Twelve sprung cylinders stand in a row in a pipette's head. This part closes one half of the row from above, and is used again, turned half round, for the other half. x runs along the row from the head's centre, y across it.
- Barrels: 8.85 mm across, at x = 4.5 to 49.5 in steps of 9. They slide 1.2 mm and need guiding.
- Springs: 3 mm outside, at x = 9, 27 and 45, y = ±5.1. Each pushes up with 5.6 to 6.9 N.
- A 2 mm peg inside each spring must be stopped after 1.2 mm, with up to 40 N.
- Rods of 3 mm slide through at x = 36, y = ±5.1. Round each, a spring 4 mm outside stands on the part's top and pushes down with up to 2 N.
- It rests on a rack with screw holes at x = 18, y = ±5.6. Ribs back its top at x = 9, 27, 36 and 45, from 7.55 mm out.
- Room: 8.2 mm each side of the row and 55.2 mm from the centre, with corners rounded to a radius of 2.7 mm. Other parts pass within 2.6 mm of the centre.
- Quantity: 6,000 a year.

Guide holes of 8.98 mm at a 9 mm pitch would leave webs of 0.02 mm, which can't be moulded. I therefore run them together through a slot 4.6 mm wide. What remains is a flat hairpin: two arms with scalloped inner edges, joined beyond the last barrel.

The scallops leave solid material in the nooks between barrels, exactly where the springs and pegs push. From a spring's centre it is 2.3 mm to the nearest barrel hole, so the 3 mm spring has a full seat.

The plate is 2 mm thick and moulded in PBT-GF30, whose glass fibre stiffens the arms. It is flat on both sides, so a plain two-plate mould makes it. Holes of 3.2 mm pass the rods, and 2.5 mm holes take the screws.

The arms stop 2.6 mm short of the head's centre, to leave the passage there open.

The pegs push 2.45 mm inside the edge of the ribs, so the plate bends there. A trial with 40 N on one peg must confirm it.

The model, in build123d:

```python
"""Spring plate. One of two; other parts pass between them. Its underside lies at z = 35, measured from the cylinders' lower ends."""

from build123d import *

CLEAR_D = 2.5
CHANNELS, PITCH = 12, 9
CHANNEL_X = [PITCH * (k - (CHANNELS - 1) / 2) for k in range(CHANNELS)]
HEAD_W = 114
HEAD_T = 20
HEAD_R = 4.5
HEAD_WALL = 1.6
NOOK_Y = 5.1  # springs and rods stand in the nooks between the barrels
PLATE_Z = 35
PLATE_T = 2
RODS = [(x * PITCH, y * NOOK_Y) for x in (-4, 4) for y in (-1, 1)]
ROD_D = 3
PLATE_SCREWS = [(x * PITCH, y * 5.6) for x in (-2, 2) for y in (-1, 1)]
SLEEVE_ROOM = 5.2


def level(z):
    return Plane.XY.offset(z)


def barrel_slot():
    """Twelve guides for the barrels, run together: at this pitch no web fits between them."""
    with Locations([(x, 0) for x in CHANNEL_X]):
        Circle(PITCH / 2 - 0.01, mode=Mode.SUBTRACT)
    Rectangle(CHANNEL_X[-1] - CHANNEL_X[0], 4.6, mode=Mode.SUBTRACT)
    with Locations(RODS):
        Circle(ROD_D / 2 + 0.1, mode=Mode.SUBTRACT)


inset = HEAD_WALL + 0.25
with BuildPart() as plate:
    with BuildSketch(level(PLATE_Z)):
        RectangleRounded(HEAD_W - 2 * inset, HEAD_T - 2 * inset, HEAD_R - inset)
        barrel_slot()
        with Locations(PLATE_SCREWS):
            Circle(CLEAR_D / 2, mode=Mode.SUBTRACT)
        split(bisect_by=Plane.YZ.offset(SLEEVE_ROOM / 2))
    extrude(amount=PLATE_T)

result = plate.part
```
